The rear caster of a small robot is carried by a sprung steel arm. Design the bearing part on which the arm swings; 100 are needed a year.

- The arm has two upright ears, 3.42 mm thick. Their inner faces are 38 mm apart, with 5.2 mm holes in line.
- Between the ears stands a fixed nylon block, 37.4 mm wide. Its bore will be made 0.3 mm larger than your part. The block's underside is 9 mm below the pivot, and at least 4 mm of nylon must remain there.
- The arm swings through 10.5° at every ramp and door strip. It must not rub on the block or wear its own holes.
- Load across the pivot: up to 400 N when the robot backs into an edge.
- Floor dust and damp from mopping; no lubrication.

To spare the ears' holes, all movement should happen in the nylon. The part is therefore a plain sleeve, clamped between the ears by an M5 bolt, so that it turns with the arm.

Its length of 38 mm matches the ears and exceeds the block by 0.6 mm. The bolt clamps the sleeve and not the block, which still has play on both sides.

An outside diameter of 8 mm leaves 4.85 mm of nylon below the bore. Over the block's width, 400 N gives 400 / (8 x 37.4) = 1.3 MPa, low enough to run dry. The 5.2 mm bore leaves a 1.4 mm wall. With 2 kN in the bolt, the chamfered ends see about 92 MPa. At a friction of 0.15 the two ends then hold 2 x 0.15 x 2000 = 600 N, more than the 400 N across the pivot. Tighten the bolt to about 2 N m, plus the drag of its locknut, and no further: fully tightened, an M5 bolt of class 8.8 pulls about 7 kN, and the ends would see about 320 MPa, where annealed 303 yields at about 240.

It is turned from stainless 303, which keeps a smooth running face in damp, and faced at both ends. The 0.3 mm outer chamfers help it into the block.

The part in build123d (millimetres):

```python
"""Tail sleeve."""

from build123d import *

ARM_GAP = 38
SLEEVE_D = 8


def rod(d, z0, z1, mode=Mode.ADD):
    """A round boss or hole between two heights, at each current location."""
    with Locations((0, 0, (z0 + z1) / 2)):
        Cylinder(d / 2, abs(z1 - z0), mode=mode)


def rims(part, *circles):
    """The round edges about z with these (diameter, height)."""
    return [e for e in part.edges().filter_by(GeomType.CIRCLE) for d, z in circles
            if abs(2 * e.radius - d) < 0.001 and (e.arc_center - Vector(0, 0, z)).length < 0.001]


d = SLEEVE_D
bore = 5.2
high = ARM_GAP

with BuildPart() as sleeve:
    rod(d, 0, high)
    chamfer(rims(sleeve, (d, 0), (d, high)), 0.3)
    Hole(bore / 2)

result = sleeve.part
```
